Thin plastic covers round a delivery robot need fixing points that hang from its steel frame. At each point an M4 screw comes in from outside, 16 mm below a flat steel underside; the cover's inner face leans inward by 3° toward the top, and at the screw it stands 13.7 mm outside the edge of a plate at six places and 22.9 mm outside a 25 mm square tube at the other four. A boot or a trolley may press on the cover with 100 N at the screw, nothing may reach more than 27 mm below the underside, and one design should serve all the places, 3,000 a year.

An angle of 2 mm DC01, laser cut and bent once, does this without tooling. One leg lies flat under the frame and is about 33 mm long. That gives 20 mm of lap under the plate and still about 11 mm under the tube, so the same piece can be welded at all ten places.

The other leg hangs 24 mm down and leans by the cover's 3°, so the cover lies flat against it. It carries a 5.4 mm hole for a pressed-in M4 nut.

The knock of 100 N acts 16 mm below the underside, which makes 1.6 Nm. Across a width of 24 mm that is about 100 MPa, below the sheet's lowest yield of 140 MPa. In 1.5 mm sheet it would be 178 MPa, and the tab could stay bent.

The part in build123d (millimetres):

```python
"""Skirt tab, as it sits under the plate on the robot's left. z = 0 is the steel's underside; x runs outward from the robot's middle, and the plate's edge lies at x = 218."""

import math
from build123d import *

def sin(degrees):
    return math.sin(math.radians(degrees))


def cos(degrees):
    return math.cos(math.radians(degrees))


def tan(degrees):
    return math.tan(math.radians(degrees))


SIDES = (1, -1)  # the robot's left, then its right
CLINCH = {3: (4.2, 6.3, 1.5), 4: (5.4, 7.9, 2), 6: (8.75, 11, 4)}  # shank, body, height
WIDTH = 470
FLOOR_Z = 82
TAB_YS, TAB_W, TAB_T, TAB_SCREW_Z = (-105, 100, 210), 24, 2, 66
SKIN = 2.7
SKIRT_Z = 55
SKIRT_DRAFT = 3


def folded(points, thickness, radius):
    """The section of a folded sheet. One face runs through the points, the metal lies to their left; radius is the inside one."""
    line = [Vector(p) for p in points]
    lefts = [Vector(0, 0, 1).cross(b - a).normalized() for a, b in zip(line, line[1:])]
    pairs = list(zip([lefts[0], *lefts], [*lefts, lefts[-1]]))
    other = [p + (a + b) * (thickness / (1 + a.dot(b))) for p, (a, b) in zip(line, pairs)]
    with BuildSketch() as section:
        Polygon(*[(p.X, p.Y) for p in line + other[::-1]], align=None)
        for near, far, (a, b) in list(zip(line, other, pairs))[1:-1]:
            outer, inner = (near, far) if a.cross(b).Z > 0 else (far, near)
            fillet(section.vertices().sort_by_distance(inner)[0], radius)
            fillet(section.vertices().sort_by_distance(outer)[0], radius + thickness)
    return section.sketch


def seat(point, normal, across=None):
    """A place on a face, with z along the normal."""
    return Plane(point, across or ((0, 1, 0) if abs(normal[0]) > 0.5 else (1, 0, 0)), normal).location


SKIRT_SEATS = [seat((s * (WIDTH / 2 - (TAB_SCREW_Z - SKIRT_Z) * tan(SKIRT_DRAFT)), y, TAB_SCREW_Z), (s * cos(SKIRT_DRAFT), 0, sin(SKIRT_DRAFT))) for y in TAB_YS for s in SIDES]

face = (SKIRT_SEATS[0] * Pos(0, 0, -SKIN)).position
with BuildPart() as tab:
    with BuildSketch(Plane.XZ):
        flange = [(face.X - (z - face.Z) * tan(SKIRT_DRAFT), z - FLOOR_Z) for z in (TAB_SCREW_Z - 8, FLOOR_Z)]
        add(folded([*flange, (face.X - 34, 0)], TAB_T, TAB_T))
    extrude(amount=TAB_W / 2, both=True)
    with Locations(Pos(0, -TAB_YS[0], -FLOOR_Z) * SKIRT_SEATS[0]):
        Hole(CLINCH[4][0] / 2, 8)

result = tab.part
```
